Lower body of a mopping robot for wet hard floors. Origin on the turret's axis, heights from the floor, mm. 100,000 a year.
- Lid: 250 square, corners R96, wall 2, rim at 20.5. Its screw bosses end at height 52, at (±76, ±84) and (0, ±111).
- Drive unit: closes a round well at 36.9, 115 across outside; four screws on radius 63.5 at 45°.
- Turret: radius 54.3, turns endlessly in the well.
- Pad carrier: top at 14.5, bore 118.2 with a 116.6 bead at 10.8. It floats 2 down and 1.5 up, hangs on when lifted, and pulls off by hand. Two 4 mm pegs at (0, ±78) reach 20.5.
- Tank, 43.5 x 142 at (82.25, 0), screwed at height 54.3, (90, ±76.5).
- Cell, 18.6 x 69 along Y at (-86, 0, 36).
- Board, 60 x 35 at (0, -84, 47), screwed at ±(25.5, -13) from its centre.
- Charging socket, 13 x 7.5, at the -X wall; 50 N inward. Its underside lies at 20.5, and its flange, 17 wide and 1.5 thick, starts at x = -118.
- Atomiser, between the tank and the lid's +X wall at y = 36, height 37.5. Its drips must drain to the pad, through a 5 mm hole in the carrier at (110, 22).

So many neighbours stand on this piece that one ABS moulding, drawn straight up and down, is the cheapest way to place them all. The floor is 2 mm thick with its underside at 16, which is just where the carrier's top arrives after rising 1.5.

The well's bore is 55.8 in radius at its foot, 1.5 clear of the turret. Its wall also holds the carrier: slots free four tabs, 11 wide and nearly 20 long, with barbs at radius 58.8. The bead is at 58.3, so each tab gives 0.5. The barbs slope both ways, so the carrier clicks on and pulls off. Windows in the floor above them let the core form the barbs without slides.

The peg sockets are 4.15 wide but 5 long toward the well: the well centres the carrier along Y, and the pegs centre it along X and stop it turning. Hollow posts rise to 52, so short 8 mm screws reach the lid from below. A slotted cradle takes the socket's flange and its 50 N.

CAD program (FreeCAD, mm):

```python
"""Chassis."""

import math
import FreeCAD as App
import Part
from FreeCAD import Vector

WALL, THIN = 2, 1.5
DRAFT, SKIN_DRAFT = 0.6, 1.5
BOSS_D, PILOT_D, PILOT_L, CLEAR_D = 5.5, 2.1, 8, 2.9
WIDTH, CORNER = 250, 96
FLOOR_Z, RIM_Z, SEAM_Z, STEP = 16, 18.5, 20.5, 4.5
DECK_Z = FLOOR_Z + WALL
LIP_H, LIP_PLAY = 3, 0.2  # lap joint
POSTS = [(x, y) for x in (-76, 76) for y in (-84, 84)] + [(0, -111), (0, 111)]
POST_Z, POST_BORE = 52, 5.8
WELL_R, WELL_OUT, WELL_LOW, WELL_TOP, WELL_DRAFT = 55.8, 57.9, 6.4, 36.9, 1
WELL_EDGE = 9
TAB_ANGLES = [side + turn for side in (90, 270) for turn in (-24, 24)]
TAB_W, TAB_R, TAB_T, TAB_SLOT = 11, 54.5, 1.4, 2
TAB_ROOT, TAB_BACK, WINDOW_ARC, WINDOW_R = 26, 57.95, 16, 60.5
BARB_R, BARB_Z = 58.8, 8.3  # its crest
INSERT_Z = 37.5
PAD_RISE = 1.5
PEGS = [(0, -78), (0, 78)]
PEG_TOP = 20.5
PEG_SOCKET = (4.15, 5)  # long toward the well, which centres the carrier along Y; the pegs centre it along X and keep it from turning


def polar(r, angle, centre=(0, 0)):
    return centre[0] + r * math.cos(math.radians(angle)), centre[1] + r * math.sin(math.radians(angle))


def lean(height, draft=DRAFT):
    return abs(height) * math.tan(math.radians(draft))


CAP_LIP = 3
CAP_ANGLES, CAP_SCREW_R = (45, 135, 225, 315), 63.5
TANK = (60.5, 104, -71, 71)
TANK_TOP = 56.3
TANK_SCREWS, EAR_Z = [(90, TANK[2] - 5.5), (90, TANK[3] + 5.5)], TANK_TOP - WALL
DRIP_TRAY, DRIP_AT, DRIP_D = (TANK[1] + 0.5, 6, 62), (110, 22), 5  # the tray's x, and its y from and to
CELL_AT = (-86, 0, 36)
CELL_D = 18.6
CELL_BAY = (19, 70)
CELL_RIBS = (-20, 20)
BOARD_AT = (0, -84)
BOARD_Z = 47
BOARD_SCREWS, BOARD_RESTS = [(-25.5, 13), (25.5, -13)], [(0, 15), (0, -15), (-28, -15.5), (28, 15.5)]
LEAD_PINS = {"charge": (0, 3), "cell": (0, 1, 2)}
SOCKET_X, SOCKET, SOCKET_FLANGE_X, SOCKET_FLANGE = -123.2, (13, 13, 7.5), -118, (1.5, 17)
SOCKET_TOP = SEAM_Z + SOCKET[2] + 0.1
SOCKET_RIBS = (-4, 4)
WIRE_D, WIRE_SLOT = 1.2, 1.05
WIRE_CLIPS = {"charge": (-100, -40, 26, 25), "cell": (-66, -60, 26, 50)}  # x, y, z, turn


def plan(inset, z):
    """The rounded square of the body, drawn in by inset."""
    half, c, r = WIDTH / 2 - inset, WIDTH / 2 - CORNER, CORNER - inset
    up = Vector(0, 0, 1)
    return Part.Wire([
        Part.makeLine(Vector(half, -c, z), Vector(half, c, z)),
        Part.makeCircle(r, Vector(c, c, z), up, 0, 90),
        Part.makeLine(Vector(c, half, z), Vector(-c, half, z)),
        Part.makeCircle(r, Vector(-c, c, z), up, 90, 180),
        Part.makeLine(Vector(-half, c, z), Vector(-half, -c, z)),
        Part.makeCircle(r, Vector(-c, -c, z), up, 180, 270),
        Part.makeLine(Vector(-c, -half, z), Vector(c, -half, z)),
        Part.makeCircle(r, Vector(c, -c, z), up, 270, 360),
    ])


def patch(length, width, z):
    x, y = length / 2, width / 2
    return Part.makePolygon([Vector(-x, -y, z), Vector(x, -y, z), Vector(x, y, z), Vector(-x, y, z), Vector(-x, -y, z)])


def draw(inset, z0, z1, draft=DRAFT):
    """Stands the plan at z0 and draws it to z1, narrowing by the draft."""
    return Part.makeLoft([plan(inset, z0), plan(inset + lean(z1 - z0, draft), z1)], True, True)


def rib(at, length, thick, z0, z1, turn=0, draft=DRAFT):
    """A rib from its root at z0 to its crest at z1, where it has the sizes given."""
    grow = 2 * lean(z1 - z0, draft)
    solid = Part.makeLoft([patch(length + grow, thick + grow, z0), patch(length, thick, z1)], True, True)
    solid.rotate(Vector(0, 0, 0), Vector(0, 0, 1), turn)
    solid.translate(Vector(at[0], at[1], 0))
    return solid


def post(at, d, z0, z1, draft=DRAFT):
    """A round boss or cored hole from z0 to z1, where it is d across."""
    base, way = Vector(at[0], at[1], z0), Vector(0, 0, math.copysign(1, z1 - z0))
    if draft:
        return Part.makeCone(d / 2 + lean(z1 - z0, draft), d / 2, abs(z1 - z0), base, way)
    return Part.makeCylinder(d / 2, abs(z1 - z0), base, way)


def bore(body, at, d, z0, z1, lead=0.0):
    """A straight hole from its mouth at z0, with a lead-in."""
    body = body.cut(post(at, d, z0, z1, 0))
    if lead:
        body = body.cut(post(at, d, z0, z0 + math.copysign(lead, z1 - z0), 45))
    return body


def screw_boss(body, at, z0, z1, depth=PILOT_L):
    way = math.copysign(1, z1 - z0)
    body = body.fuse(post(at, BOSS_D, z0, z1))
    body = body.cut(post(at, PILOT_D - 2 * lean(depth), z1, z1 - way * depth))
    return body.cut(post(at, PILOT_D - 0.1, z1, z1 - way * 0.35, 45))


def turned(profile, start=0, arc=360):
    """Revolves (radius, z) corners about Z."""
    points = [Vector(r, 0, z) for r, z in profile]
    section = Part.Face(Part.makePolygon(points + points[:1]))
    section.rotate(Vector(0, 0, 0), Vector(0, 0, 1), start)
    return section.revolve(Vector(0, 0, 0), Vector(0, 0, 1), arc)


def on_board(at):
    return BOARD_AT[0] + at[0], BOARD_AT[1] + at[1]


def wire_clip(body, name, z0):
    """A rib whose slot pinches the wires of one lead, one above the other."""
    x, y, z, turn = WIRE_CLIPS[name]
    half = len(LEAD_PINS[name]) * (WIRE_D + 0.15) / 2
    body = body.fuse(rib((x, y), 7, 1.2, z0, z + half + 1.5, turn))
    return body.cut(rib((x, y), WIRE_SLOT, 4, z + half + 1.5, z - half - 0.2, turn))


def wall_x(y, inset=0):
    """Where the lid's +X wall stands at y, drawn in by inset, at height 37.5."""
    straight = WIDTH / 2 - CORNER
    return straight + math.sqrt((CORNER - inset - lean(INSERT_Z - SEAM_Z, SKIN_DRAFT)) ** 2 - max(y - straight, 0) ** 2)


def well_outside(z):
    return WELL_OUT + math.copysign(lean(z - FLOOR_Z, WELL_DRAFT), FLOOR_Z - z)


def well_bore(body):
    body = body.cut(post((0, 0), 2 * (WELL_R + lean(TAB_ROOT - WELL_LOW, WELL_DRAFT)), WELL_TOP, TAB_ROOT))
    return body.cut(post((0, 0), 2 * WELL_R, TAB_ROOT, WELL_LOW, WELL_DRAFT))


def tab_slots(angle):
    """The two slots that free a tab from the well's wall."""
    return [rib(polar(side * (TAB_W + TAB_SLOT) / 2, angle + 90, polar(WELL_R + 0.8, angle)), 6.4, TAB_SLOT, WELL_LOW, TAB_ROOT, angle)
            for side in (-1, 1)]


def socket_notch(z0, z1):
    return rib((-WIDTH / 2, 0), 2 * STEP, SOCKET[1] + 0.3, z0, z1)


def socket_cradle():
    """Two cheeks, slotted over their full height for the socket's flange, and two ribs under it."""
    top, front, back = SOCKET_TOP - 0.5, WALL + LIP_PLAY + 0.8 - WIDTH / 2, SOCKET_X + SOCKET[0]
    flange = (SOCKET_FLANGE_X + SOCKET_FLANGE[0] / 2, 0)
    cradle = rib(((front + back) / 2, 0), back - front, SOCKET[1] + 2 * THIN, DECK_Z, top)
    cradle = cradle.fuse(rib(flange, SOCKET_FLANGE[0] + 2 * THIN, SOCKET_FLANGE[1] + 2 * THIN, DECK_Z, top))
    cradle = cradle.cut(rib(((front + back) / 2, 0), 2 * SOCKET[0], SOCKET[1] + 0.2, top, DECK_Z))
    cradle = cradle.cut(rib(flange, SOCKET_FLANGE[0] + 0.2, SOCKET_FLANGE[1] + 0.2, top, DECK_Z))
    for y in SOCKET_RIBS:
        cradle = cradle.fuse(rib(((front + back) / 2 + 0.5, y), back - front - 1, 1.1, DECK_Z, SEAM_Z))
    return cradle.cut(rib((-WIDTH / 2, 0), 2 * STEP + WALL, 2 * SOCKET_FLANGE[1], DECK_Z, SEAM_Z - 1))  # keeps the rim's step free


lug = WELL_LOW + TAB_T

# floor, stepped rim and lip
floor = draw(STEP, RIM_Z, FLOOR_Z, 5)
floor = floor.makeFillet(1, [e for e in floor.Edges if e.CenterOfMass.z < FLOOR_Z + 0.01])
rim = draw(0, SEAM_Z, RIM_Z, SKIN_DRAFT)
rim = rim.makeFillet(1.2, [e for e in rim.Edges if e.CenterOfMass.z < RIM_Z + 0.01])
chassis = floor.fuse(rim)
chassis = chassis.fuse(draw(WALL + LIP_PLAY, SEAM_Z, SEAM_Z + LIP_H, 5))
chassis = chassis.cut(draw(WALL + LIP_PLAY + 1.4, SEAM_Z + LIP_H, SEAM_Z, SKIN_DRAFT))
chassis = chassis.cut(draw(STEP + WALL, SEAM_Z, DECK_Z, 5))
chassis = chassis.removeSplitter()

# the turret's well, with a splash wall round each tab's window
for angle in TAB_ANGLES:
    chassis = chassis.fuse(rib(polar(WELL_OUT + 1.5, angle), 6.8, TAB_W + 9.6, DECK_Z, TAB_ROOT + 1.5, angle))
    chassis = chassis.cut(rib(polar(WELL_OUT, angle), 7.2, TAB_W + 7, TAB_ROOT + 1.5, DECK_Z, angle))
chassis = chassis.fuse(post((0, 0), 2 * well_outside(WELL_TOP), FLOOR_Z, WELL_TOP, WELL_DRAFT))
chassis = chassis.fuse(post((0, 0), 2 * (WELL_OUT - lean(FLOOR_Z - WELL_LOW, WELL_DRAFT)), FLOOR_Z, WELL_LOW, WELL_DRAFT))
for angle in CAP_ANGLES:
    chassis = chassis.fuse(rib(polar(WELL_OUT + 1.5, angle), 5, 1, DECK_Z, WELL_TOP - CAP_LIP - 1, angle))
chassis = well_bore(chassis).removeSplitter()

# four sprung tabs keep the pad carrier on. Their barbs slope both ways: each gives 0.5 mm under about 3 N, so that a pull of some 10 N at the carrier's edge takes it off.
# The turret runs above the lugs; its bottom plate can come out downward between them
for angle, following in zip(TAB_ANGLES, [*TAB_ANGLES[1:], TAB_ANGLES[0] + 360]):
    chassis = chassis.fuse(turned(
        [(WELL_R + 1, FLOOR_Z), (WELL_R + 1, lug), (TAB_R, lug), (TAB_R, WELL_LOW), (WELL_OUT, WELL_LOW), (BARB_R, BARB_Z - 0.3), (BARB_R, BARB_Z), (TAB_BACK + 0.1, BARB_Z + BARB_R - TAB_BACK - 0.1), (TAB_BACK, FLOOR_Z)],
        angle - 6.5, 13))
    chassis = chassis.cut(turned([(TAB_R, WELL_LOW), (BARB_R, WELL_LOW), (BARB_R, WELL_EDGE), (TAB_R, WELL_EDGE)], angle + 6.5, following - angle - 13))
    chassis = chassis.cut(turned([(TAB_BACK, FLOOR_Z), (WINDOW_R, FLOOR_Z), (WINDOW_R, DECK_Z), (TAB_BACK, DECK_Z)], angle - WINDOW_ARC / 2, WINDOW_ARC))
    for slot in tab_slots(angle):
        chassis = chassis.cut(slot)
chassis = chassis.removeSplitter()

# hollow posts for the shell's screws
for at in POSTS:
    chassis = chassis.fuse(post(at, POST_BORE + 2.8, DECK_Z, POST_Z))
    chassis = chassis.cut(post(at, POST_BORE, FLOOR_Z, POST_Z - WALL))
    chassis = bore(chassis, at, CLEAR_D, POST_Z, POST_Z - WALL)

# bosses for gearbox, board and tank, cored from below
for at, top in [(polar(CAP_SCREW_R, a), WELL_TOP) for a in CAP_ANGLES] + [(on_board(p), BOARD_Z) for p in BOARD_SCREWS]:
    chassis = screw_boss(chassis, at, DECK_Z, top)
    chassis = chassis.cut(post(at, 3, FLOOR_Z, top - PILOT_L - THIN))
for at in TANK_SCREWS:
    chassis = chassis.fuse(post(at, BOSS_D + WALL, DECK_Z, EAR_Z - PILOT_L))
    chassis = screw_boss(chassis, at, EAR_Z - PILOT_L, EAR_Z)
    chassis = chassis.cut(post(at, BOSS_D - 0.8, FLOOR_Z, EAR_Z - PILOT_L - THIN))
for at in BOARD_RESTS:
    for turn in (0, 90):
        chassis = chassis.fuse(rib(on_board(at), 4, 1, DECK_Z, BOARD_Z, turn))
for y in (TANK[2] - 0.5, TANK[3] + 0.5):  # with the drip tray's rib, these place the tank
    chassis = chassis.fuse(rib((TANK[0] + 14, y), 12, 1.1, DECK_Z, SEAM_Z))

# cell cradle
for y in CELL_RIBS:
    chassis = chassis.fuse(rib((CELL_AT[0], y), CELL_BAY[0] + 5, 1.2, DECK_Z, CELL_AT[2]))
    chassis = chassis.cut(Part.makeCylinder(CELL_BAY[0] / 2, 4, Vector(CELL_AT[0], y - 2, CELL_AT[2] + (CELL_BAY[0] - CELL_D) / 2), Vector(0, 1, 0)))
for side in (-1, 1):
    chassis = chassis.fuse(rib((CELL_AT[0], side * (CELL_BAY[1] / 2 + 0.7)), 14, 1.2, DECK_Z, CELL_AT[2] - 3))
    for x in (-4.5, 4.5):
        chassis = chassis.fuse(rib((CELL_AT[0] + x, side * (CELL_BAY[1] / 2 + 4.7)), 1.1, 8, DECK_Z, CELL_AT[2] - 4))

# slot for the charging socket
chassis = chassis.cut(socket_notch(SEAM_Z + LIP_H, SEAM_Z))
chassis = chassis.fuse(socket_cradle())

# slotted ribs that grip the leads
for name in ("charge", "cell"):
    chassis = wire_clip(chassis, name, DECK_Z)

# drip tray under the atomiser, with its drain to the pad, and blind sockets in which the carrier's pegs slide
x, *ends = DRIP_TRAY
chassis = chassis.fuse(rib((x, sum(ends) / 2), 1.1, ends[1] - ends[0] + 1.1, DECK_Z, SEAM_Z))
for y in ends:
    rim = wall_x(y, STEP + 0.6)
    chassis = chassis.fuse(rib(((x + rim) / 2, y), rim - x, 1.1, DECK_Z, SEAM_Z))
chassis = bore(chassis, DRIP_AT, DRIP_D, DECK_Z, FLOOR_Z, 0.5)
for at in PEGS:
    chassis = chassis.fuse(rib(at, PEG_SOCKET[0] + 2.6, PEG_SOCKET[1] + 2.6, DECK_Z, PEG_TOP + PAD_RISE + WALL))
    chassis = chassis.cut(rib(at, *PEG_SOCKET, FLOOR_Z, PEG_TOP + PAD_RISE + 0.5))
    chassis = chassis.cut(rib(at, PEG_SOCKET[0] - 0.2, PEG_SOCKET[1] - 0.2, FLOOR_Z, FLOOR_Z + 0.7, draft=45))

result = chassis.removeSplitter()
Part.show(result)
```
